A pair of snips must stay shut in a pouch, and be locked and freed with one thumb. This part swings on a 6 mm screw, the datum, just above a handle's cheek. A 12 mm wave washer holds it 0.85 mm off that cheek.

It has to hold an 8 mm round collar on the opposite handle. The collar's centre is 25 mm from the screw when latched, 24 mm at full squeeze, and 39 to 40.5 mm when open. A head 9.5 mm across sits on the collar, its underside 3.15 mm above the cheek. The return spring pulls the collar outward with about 20 N. The full squeeze must not load this part.

When not in use it swings back about 80 degrees along its handle, where a grip's rim stands 37 mm behind the screw. If pushed forward with the snips open, it must not pass the collar. Outdoor use; 50,000 a year.

Twenty newtons is little, so a flat plate pressed from 1.5 mm S355 strip will do. It leaves 0.8 mm under the collar's head.

The notch opens sideways. Its far end hooks the collar at 25 mm, behind a lip of 0.7 mm that the spring keeps engaged. Squeezing moves the collar about 1 mm, which clears the lip. The notch has 1.5 mm of play, so the collar never reaches its other end and the squeeze stays out of the plate.

Beyond the notch the plate runs to a point about 37 mm from the screw. With the snips open, the collar's near side is 35 to 36.5 mm away, so the point strikes it and can't pass.

On the side away from the notch, a tab 16 mm long is bent up to 4.5 mm for the thumb. There is a small oval emboss in the middle. The latch comes from a progressive die, is case hardened against wear at the hook, and is nickel plated.

The part in CadQuery (millimetres):

```python
"""Latch."""

import math

import cadquery as cq

TAIL_Y = 12.5
PIN_HOLE = 6.2
SHEET = 1.5
LATCH_R, LATCH_WAIST, LATCH_SIDE, LATCH_KNEE, LATCH_TIP = 6.5, 5, 7, 28, 38
TAB_FROM, TAB_TO, TAB_H, TAB_R = 10, 26, 4.5, 1.2
EMBOSS_L, EMBOSS_W, EMBOSS_H = 7.4, 4.4, 0.8
LIP = 0.7
NOTCH_PLAY = 1.5
NOTCH_DEPTH = 4.45
CATCH_D = 8


def plate(corners, thickness):
    """A plate from corners (x, y, radius)."""
    body = cq.Workplane("XY").polyline([c[:2] for c in corners]).close().extrude(thickness)
    for x, y, radius in corners:
        body = body.edges(cq.selectors.NearestToPointSelector((x, y, thickness / 2))).fillet(radius)
    return body


def latch_plate():
    """The latch without its tab: point, notch with its lip, waist and eye."""
    r = CATCH_D / 2
    hook, heel = 2 * TAIL_Y + r, 2 * TAIL_Y - r - NOTCH_PLAY
    notch = [(-LATCH_WAIST - 0.6, hook, 0.8), (-2.6, hook - LIP - 0.1, 1), (-1.4, hook, 1), (NOTCH_DEPTH, hook, r), (NOTCH_DEPTH, heel, r),
             (-LATCH_WAIST, heel - 0.5, 1.2)]
    return [(LATCH_SIDE, LATCH_KNEE, 4), (0.4, LATCH_TIP, 1), *notch, (-LATCH_WAIST, 9, 15), (-LATCH_R - 0.9, -LATCH_R, 6.3), (LATCH_SIDE, -LATCH_R, 6.5)]


eye = cq.Workplane("XY").circle(PIN_HOLE / 2).extrude(SHEET)

bend_z = SHEET + TAB_R
outer, inner = (SHEET + TAB_R) * math.sqrt(0.5), TAB_R * math.sqrt(0.5)
tab = (
    cq.Workplane("XZ", origin=(0, TAB_FROM, 0))
    .moveTo(LATCH_SIDE, 0)
    .threePointArc((LATCH_SIDE + outer, bend_z - outer), (LATCH_SIDE + TAB_R + SHEET, bend_z))
    .lineTo(LATCH_SIDE + TAB_R + SHEET, TAB_H)
    .lineTo(LATCH_SIDE + TAB_R, TAB_H)
    .lineTo(LATCH_SIDE + TAB_R, bend_z)
    .threePointArc((LATCH_SIDE + inner, bend_z - inner), (LATCH_SIDE, SHEET))
    .close()
    .extrude(TAB_FROM - TAB_TO)
)

emboss = (
    cq.Workplane("XY", origin=(0, TAIL_Y, 0))
    .slot2D(EMBOSS_L + 2 * EMBOSS_H, EMBOSS_W + 2 * EMBOSS_H, 90)
    .extrude(EMBOSS_H, taper=45)
)

result = (
    plate(latch_plate(), SHEET)
    .cut(eye)
    .union(tab)
    .union(emboss.translate((0, 0, SHEET)))
    .cut(emboss)
)
```
